- Lies on the deck of a small robot, under the feet of both drive motors' brackets, and brings the wheels to their right height.
- Heights over the floor: deck top 52; wheel centre 72. The bracket holds the motor's axis 22 above its foot, and the output shaft lies 7 below that axis.
- Bracket screws, M3, from the middle of the axle: x ±25.2 and ±56.95, y ±14.5. They pass through foot, this part and deck. The M3 holes in foot and deck are 3.4. Each foot is 39 wide along y.
- Two more M3 screws at x 0, y ±18 hold this part to the deck alone.
- The deck is 139.7 wide.
- Each wheel can put 0.45 N m into its bracket.
- The robot weighs 2.15 kg. The wheels' middles lie at x ±95.3.
- One is needed, for indoor use.

The stack of heights fixes the thickness: 72 + 7 − 22 − 52 = 5 mm. I use 5 mm acrylic sheet. It yields less than plywood when squeezed through its thickness and hardly swells in damp air, so the screws stay tighter. A laser cuts outline and holes in one pass.

A stalled wheel twists its bracket with 0.45 N m. Over screws 29 mm apart that is a couple of about 16 N. The screws run from the foot to the deck's underside, so under the feet the acrylic is only pressed, which suits a brittle sheet. Between the feet the robot's weight bends the strip together with the deck. Half of 2.15 kg at 95.3 mm is 1.0 N m; if the strip bore all of that alone, it would see 5.5 MPa across the two middle holes, and acrylic breaks at about 70.

One strip serves both brackets and runs the deck's full width. It is 50.8 mm long, which leaves 5.6 mm of material outside the two middle screws. The holes are 3.6 mm, so the deck's holes do the locating and no screw wedges against the acrylic. Two spare holes lie at x ±33, y −21.

The model, in CadQuery:

```python
"""Brace. The origin is on its underside, 52 over the floor, below the middle of the axle."""

import cadquery as cq

ACRYLIC = 5
DECK_W = 139.7
BRACE_L, BRACE_HOLE, BRACE_SCREW_Y, BRACE_SPARE = 50.8, 3.6, 18, (33, -21)
BRACKET_T = 2
BRACKET_L = 52
FOOT_FIRST = 3.7
FOOT_PITCH = 6.35
FOOT_Y = 14.5
FOOT_USED = (0, 5)
FACE_X = 71.5
FOOT_END = FACE_X + BRACKET_T - BRACKET_L
FOOT_SCREWS = [(side * (FOOT_END + FOOT_FIRST + k * FOOT_PITCH), y) for side in (1, -1) for k in FOOT_USED for y in (-FOOT_Y, FOOT_Y)]
BRACE_SCREWS = [(0, -BRACE_SCREW_Y), (0, BRACE_SCREW_Y)]

brace = (
    cq.Workplane("XY")
    .box(DECK_W, BRACE_L, ACRYLIC, centered=(True, True, False))
    .faces(">Z")
    .workplane(origin=(0, 0, ACRYLIC))
    .pushPoints(FOOT_SCREWS + BRACE_SCREWS + [(side * BRACE_SPARE[0], BRACE_SPARE[1]) for side in (-1, 1)])
    .hole(BRACE_HOLE)
)

result = brace
```
